- A gripper's finger swings on this, through 25.5 degrees, up to 150 times a minute.
- Datum: the middle of the aluminium body, which is 23.6 across.
- Body: a 3 mm hole through both cheeks, from 4.05 to 11.8 on either side. The cylinder's bore cuts into one flank of the hole, out to 6.1.
- Finger: 8 wide, between the cheeks, with a ground 3 mm bore in steel of 48 HRC.
- An M3 set screw presses on the shaft from the side, 8 from the middle.
- Load: 130 N across, if one finger is held 20 mm from the shaft while opening.
- Neither end may stand out of the body. It is pushed in by hand.
- Greased at assembly only. 20,000 a year, two in each gripper.

A plain pin does this job, since the set screw already holds it. It is 2.97 in diameter, which leaves 0.03 in the 3 mm holes: it goes in by hand and the finger turns freely. At 23.5 long it stays inside the 23.6 body, and a 0.15 chamfer at each end leads it in.

Strength is no problem. With 130 N spread over the finger's 8 mm, and supports taken 12.2 apart where the bore cuts in, bending is 130 × (12.2 / 4 − 8 / 8) / (π × 2.97³ / 32) = 104 MPa. Wear decides the material. I take 100Cr6 at 60 HRC, harder than the finger.

The shape is cut from wire and squared in a header with both chamfers, which wastes almost nothing at this number. Centreless grinding then gives the diameter, and blackening protects it under the grease.

CAD program (CadQuery, mm):

```python
"""Pivot shaft."""

import cadquery as cq

EDGE_BREAK = 0.15
RUNNING_PLAY = 0.03
PIVOT_D = 3
PIVOT_SHAFT_D = PIVOT_D - RUNNING_PLAY
PIVOT_SHAFT_L = 23.5

result = (
    cq.Workplane("XY")
    .circle(PIVOT_SHAFT_D / 2)
    .extrude(PIVOT_SHAFT_L / 2, both=True)
    .faces("<Z or >Z")
    .edges()
    .chamfer(EDGE_BREAK)
)
```
